Design the part that clamps a hot quartz window into its frame and also locates a wafer on that window, for a cleanroom die bonder built 12 times a year. With the origin at the centre of the window's top face, the window is 166 mm across and stands 0.04 mm above the surrounding Invar frame until clamped; the frame has four M3 threads on a 178 mm circle, at 45° to the axes, for screws with heads 1.65 mm high. The wafer is 150 mm across and 0.675 mm thick with a 57.5 mm flat at x = 69.3, its top must stand clear of the part, tweezers lift it from the -x side through a slot 16 mm wide in the tops of window and frame, everything passes under a fixed gas shoe at z = 3, and the temperature runs from 20 to 275 °C.

Height is scarce here, so the part is a flat ring laser cut from 0.5 mm strip. The wafer then stands 0.175 mm above it, and the screw heads end at 0.5 + 1.65 = 2.15 mm, 0.85 mm under the gas shoe.

The ring is Invar like the frame. Stainless steel would outgrow the frame by 12 µm/m K x 89 mm x 255 K = 0.27 mm at each screw, more than the 0.2 mm of play in the 3.4 mm holes, and the thin ring could buckle.

The opening is 150.8 mm, which gives the wafer 0.4 mm all round. A straight edge at x = 69.7 meets the flat and sets the wafer's angle. Outside, the ring is 188 mm, so it bears on about 7 mm of quartz and still surrounds the screws. An 18 mm gap on the -x side lets the tweezers in.

The model, in FreeCAD:

```python
"""Window retainer. Clamps the window, and is the nest for the substrate's rim and flat (wafer pocket 150)."""

import math
import FreeCAD as App
import Part
from FreeCAD import Vector

CLEAR = {2: 2.4, 2.5: 2.9, 3: 3.4, 4: 4.5, 5: 5.5, 6: 6.6, 8: 9, 16: 20}


def circle(diameter, count, z, start=0):
    turns = [math.radians(start + k * 360 / count) for k in range(count)]
    return [Vector(diameter / 2 * math.cos(a), diameter / 2 * math.sin(a), z) for a in turns]


QUARTZ_D = 166
RETAINER_T = 0.5
RETAINER_SCREWS = circle(178, 4, 0, 45)
SUBSTRATE = (150, 57.5, 0.675)
NEST_PLAY = 0.4
TWEEZER_SLOT = (-62, 16, 0.4)
SUBSTRATE_FLAT = math.sqrt(SUBSTRATE[0] ** 2 - SUBSTRATE[1] ** 2) / 2


def pad(x, width):
    """Makes a plate between two x positions, centred on y."""
    return Part.makeBox(x[1] - x[0], width, RETAINER_T, Vector(x[0], -width / 2, 0))


def screw_holes(m, points, depth):
    """Clearance holes for screws of size m."""
    return [Part.makeCylinder(CLEAR[m] / 2, depth, p) for p in points]


part = Part.makeCylinder(188 / 2, RETAINER_T)
part = part.cut(Part.makeCylinder(SUBSTRATE[0] / 2 + NEST_PLAY, RETAINER_T))
part = part.fuse(pad((SUBSTRATE_FLAT + NEST_PLAY, QUARTZ_D / 2), SUBSTRATE[1] + 10)).removeSplitter()
part = part.cut(pad((-QUARTZ_D, 0), TWEEZER_SLOT[1] + 2))
part = part.cut(screw_holes(3, RETAINER_SCREWS, RETAINER_T))

result = part.removeSplitter()
Part.show(result)
```
